- Keeps a 36 g slide-in battery pack in a quadcopter's tail, clicks in by itself and frees under a thumb with at most 15 N.
- Datum: top of the pack's ABS lid z = 0, pack's front end y = 0, tail toward +y; mm.
- Lid: 1.1 thick, ends at y 70, with 1.8 mm holes on the centre line at y 39.4 and 43.8.
- Aircraft's tail: a lintel with its inner face at y 64 and lower edge at z 4.7. The slot beneath is 9.7 wide. The tail's outside is at y 65.7.
- The pack leaves toward +y. A 1 m fall gives it 0.35 J.
- Used at every charge.
- Make 200,000 a year.

A springy arm in one piece with its hook suits a part that flexes at every charge. It is moulded in ABS, like the lid, so the two can be welded ultrasonically. Two 1.6 mm pegs place the foot, and two ridges under it melt in the weld.

The arm is 9 mm wide and 2.4 mm thick, and stands 2.1 mm over the lid. The lid stops it, which limits the strain to 1.5 x 2.4 x 2.1 / 22² = 1.6 %. That is high for ABS flexed at every charge, so its life needs a test. The sum leaves out the two inner corners of the sloping root, which gather strain; the upper one is stretched at every press. Both are rounded to 1.2 mm, half the arm's thickness; nearly sharp, at 0.2 mm, they would about double the strain there. Even rounded, the upper one takes up to 1.5 times the plain strain. With the root bending too, over 25 mm, that is 1.5 x 1.5 x 2.4 x 2.1 / 25² = 1.8 %, which the life test must cover.

The barb overlaps the lintel by 0.9 mm, with 0.2 mm of play behind it. Its front is a ramp, so the pack clicks in. The catch face leans 15 degrees so that its top clears the lintel as the arm swings down; its hold in a fall needs a test.

The arm runs on to y 72.4 as a tab with two ridges for the thumb. Bending from the knee alone, release takes about 10 N; the sloping root gives too and lowers that.

The part in CadQuery (millimetres):

```python
"""Battery latch. A springy arm on the lid, with a barb and, outside the tail, a tab with two ridges for the thumb."""

import math
import cadquery as cq

PLAY = 0.2
SIDES = (1, -1)
PACK_Y = -4.2
PACK_L = 70
PACK_WALL = 1.1
PACK_TAB = 2.4
DIRECTOR_W, DIRECTOR_H = 0.5, 0.3  # energy director of the ultrasonic welds
LATCH_W, LATCH_T, LATCH_ROOT, LATCH_GAP, LATCH_FOOT = 9, 2.4, 48, 2.1, 10.5  # its arm stands LATCH_GAP over the lid, which stops it
LATCH_BARB = 0.9
LATCH_ROUND = LATCH_T / 2  # radius of the sloping root's two inner corners, where strain gathers
LATCH_LEAN = 15  # of the barb's catch face, so that its top clears the lintel as the arm swings
LATCH_PEGS, LATCH_PEG_D = [(0, LATCH_ROOT - y) for y in (4.2, 8.6)], 1.6
LINTEL_Y = 59.8


def slope(degrees):
    return math.tan(math.radians(degrees))


def director(u, z):
    """The section of a ridge that hangs from z, and melts in the weld."""
    return [(u + DIRECTOR_W / 2, z), (u, z - DIRECTOR_H), (u - DIRECTOR_W / 2, z)]


def latch_underside():
    """y, z from the lid's top: foot, knee and arm."""
    return [(LATCH_ROOT - LATCH_FOOT, 0), (LATCH_ROOT - LATCH_GAP, 0), (LATCH_ROOT, LATCH_GAP), (PACK_L + PACK_TAB, LATCH_GAP)]


under = latch_underside()
end, top, catch = under[-1][0], LATCH_GAP + LATCH_T, LINTEL_Y - PACK_Y - PLAY
peak = top + PLAY + LATCH_BARB
ridges = [(end, top - 0.2), (end - 0.7, top + 0.5), (end - 1.2, top + 0.5), (end - 1.6, top), (end - 2.6, top), (end - 3, top + 0.5), (end - 3.6, top + 0.5), (end - 4, top)]
crest = catch - (peak - top) * slope(LATCH_LEAN)
barb = [(catch, top), (crest, peak), (crest - 0.6, peak), (crest - 3, top)]
shift = LATCH_T * slope(45 / 2)  # keeps the wall even along the 45 degree root
over = [(under[2][0] - shift, top), (under[1][0] - shift, LATCH_T), (under[0][0], LATCH_T)]

knee = cq.selectors.NearestToPointSelector((0, *under[2]))  # under the knee
instep = cq.selectors.NearestToPointSelector((0, *over[1]))  # on top of the foot, stretched at every press
latch = (
    cq.Workplane("YZ")
    .polyline([*under, *ridges, *barb, *over])
    .close()
    .extrude(LATCH_W, both=True)
    .edges(knee + instep)
    .fillet(LATCH_ROUND)
)

bounds = (
    cq.Workplane("XY", origin=(0, 0, -1))
    .box(LATCH_W, end, peak + 2, centered=(True, False, False))
    .edges("|Z")
    .fillet(3.5)
)
latch = latch.intersect(bounds)

peg_h = PACK_WALL + 0.1
for x, y in LATCH_PEGS:
    peg = cq.Solid.makeCone(
        LATCH_PEG_D / 2,
        LATCH_PEG_D / 2 - peg_h * slope(3),
        peg_h,
        pnt=cq.Vector(x, y, 0.1),
        dir=cq.Vector(0, 0, -1),
    )
    latch = latch.union(cq.Workplane(obj=peg))

foot_y = (under[0][0] + under[1][0]) / 2
for s in SIDES:
    latch = latch.union(
        cq.Workplane("XZ", origin=(0, foot_y, 0))
        .polyline(director(s * (LATCH_W / 2 - 1.5), 0))
        .close()
        .extrude((under[1][0] - under[0][0]) / 2 - 0.5, both=True)
    )

result = latch
```
